- Two of these carry each solar panel's frame above a buoy's round float arm.
- Datum: the arm's axis. The arm is PVC pipe, 114.3 mm across.
- The frame's cross bar lies level across the arm, with its underside 76 mm above the axis. It is 20 mm wide along the arm.
- Two 4.2 mm screws run from the bar down into the pipe, 12 mm to each side of the axis.
- Load: someone leaning on a corner of the panel puts up to 116 N on one saddle, as far as 65 mm to the side of the axis.
- Full sun, spray and lake water.
- 80 a year.

This is a spacer between a round pipe and a flat bar, and it must not let the panel rock. One face is therefore an arc of 57.15 mm radius that fits the pipe, and the other is flat. The block is 18.9 mm high in the middle and about 23 mm at its edges.

Its width sets the load on the screws. At 44 mm the panel tips about an edge 22 mm from the axis, with 116 x 43 = 5.0 N m. The far screw, 34 mm from that edge, then takes about 135 N. A narrower block would raise this. The arc itself can't stop the saddle turning about the pipe, so without friction each screw also takes about 67 N sideways.

The length of 20 mm matches the bar. Two 4.7 mm holes let the screws pass freely, so they clamp bar and saddle to the pipe.

Sintered nylon needs no tool at eighty a year, and gives the arc directly.

The part in build123d (millimetres):

```python
"""Saddle."""

from build123d import *

PIPE_D = 114.3
PIPE_R = PIPE_D / 2
RAIL_Z = 81
CLIP_L = 20
CLIP_T = 2
CROSS_T = 3
SADDLE_W = 44
SADDLE_SCREW_Y = 12
BIG_CLEAR = 4.5
CROSS_Z = RAIL_Z - CLIP_T - CROSS_T

with BuildPart() as saddle:
    with BuildSketch(Plane.YZ):
        with Locations((0, CROSS_Z)):
            Rectangle(SADDLE_W, 30, align=(Align.CENTER, Align.MAX))
        Circle(PIPE_R, mode=Mode.SUBTRACT)
    extrude(amount=CLIP_L / 2, both=True)
    with Locations((0, -SADDLE_SCREW_Y, CROSS_Z), (0, SADDLE_SCREW_Y, CROSS_Z)):
        Hole(BIG_CLEAR / 2 + 0.1, 30)

result = saddle.part
```
